- The fixed end stop of a robot's turning column, for both directions.
- Datum: the column's axis, and the top face of the fixed steel ring that carries the block (z = 0, outer Ø180).
- The ring has a radial slot, 42.08 wide and 5 deep, from 72 off the axis (inner corners of radius 4.5) out through the rim, with two M5 threads 11 mm to each side of its middle, 83 from the axis.
- A moving dog turns with the column. Its round nose, radius 8, is centred 92 from the axis and lies from z 1 to 7. It must travel ±160° from opposite the block.
- The column's neck, Ø148, turns from z 0.5 up; its underside further out is at z 9.
- Under the ring lies the base's flat top, at z −21; on the block's side it reaches 97 from the axis.
- Blow: 1.8 kN at full drive torque, 3.8 kN in a crash, sideways.
- Oil mist and dust; 1,000 a year.

A sideways blow of 3.8 kN shouldn't rest on two M5 screws, so the block fills the slot and the slot's walls take it. About 10 mm of flat wall, 5 high, carries it: 3,800 / 50 = 76 MPa if it bears evenly. But the nose strikes 87.3 from the axis, 4.8 mm outside the middle of that wall and only 0.2 mm inside its outer end. So the block also twists in its slot, through 0.08 mm of play, until its inner end meets the other wall. At the rim the steel yields, at about 305 MPa for normalised C45, until enough of it bears. In a crash that is about 2.9 mm, against 0.4 mm at the inner end of the other wall: (2.9 − 0.4) × 5 × 305 = 3,800 N. It leaves a dent of about 0.08 × 2.9 / 7.1 = 0.03 mm. Full drive torque takes about 1.2 mm of wall and marks the rim by about 0.01 mm. The block holds in both cases, and its struck face gives way by less than 0.1 mm. The block is milled from flat bar and blackened.

It is 42 mm wide. The dog's nose then meets it at 180° − asin((21 + 8) / 92) = 161.6°, just past the working range. It stands 6 mm above the ring, which gives 5 mm of contact height with the dog and leaves 3 mm under the column. Its inner face is 76 from the axis, 2 mm clear of the neck.

Outside the ring a lip reaches 15 mm below the slot's floor, its inner side cut to the ring's curve. It ends 1 mm above the base. The screws are countersunk, since the column passes only 3 mm above the block.

CAD program (CadQuery, mm):

```python
"""Stop block. Here z is measured from the floor: the ring's top face, z = 0 in the brief, is at z = 283. The block lies toward -y from the column's axis."""

import cadquery as cq

CLEAR = {3: 3.4, 4: 4.5, 5: 5.5, 6: 6.6, 8: 9, 10: 11}
SINK = {3: 6.8, 4: 9.1, 5: 11.3}  # ISO 10642 heads
BASE_TOP = 262
TOP_BACK = -97
RING_D = 180
RING_TOP = 283
STOP_HALF, STOP_INNER, STOP_TOP, STOP_SCREW = 21, 76, 289, (11, -83)
STOP_SUNK = 5

STOP_SPOTS = [(side * STOP_SCREW[0], STOP_SCREW[1]) for side in (1, -1)]
STOP_SEAT = RING_TOP - STOP_SUNK

ring_step = (
    cq.Workplane("XY", origin=(0, 0, BASE_TOP + 1))
    .circle((RING_D + 1) / 2)
    .extrude(STOP_SEAT - (BASE_TOP + 1))
)

result = (
    cq.Workplane("XY", origin=(0, 0, BASE_TOP + 1))
    .moveTo(-STOP_HALF, TOP_BACK - 1)
    .lineTo(STOP_HALF, TOP_BACK - 1)
    .lineTo(STOP_HALF, -STOP_INNER)
    .lineTo(-STOP_HALF, -STOP_INNER)
    .close()
    .extrude(STOP_TOP - (BASE_TOP + 1))
    .edges("|Z")
    .fillet(1.5)
    .cut(ring_step)
    .faces(">Z")
    .workplane(origin=(0, 0, STOP_TOP))
    .pushPoints(STOP_SPOTS)
    .cskHole(CLEAR[5], SINK[5], 90)
)
```
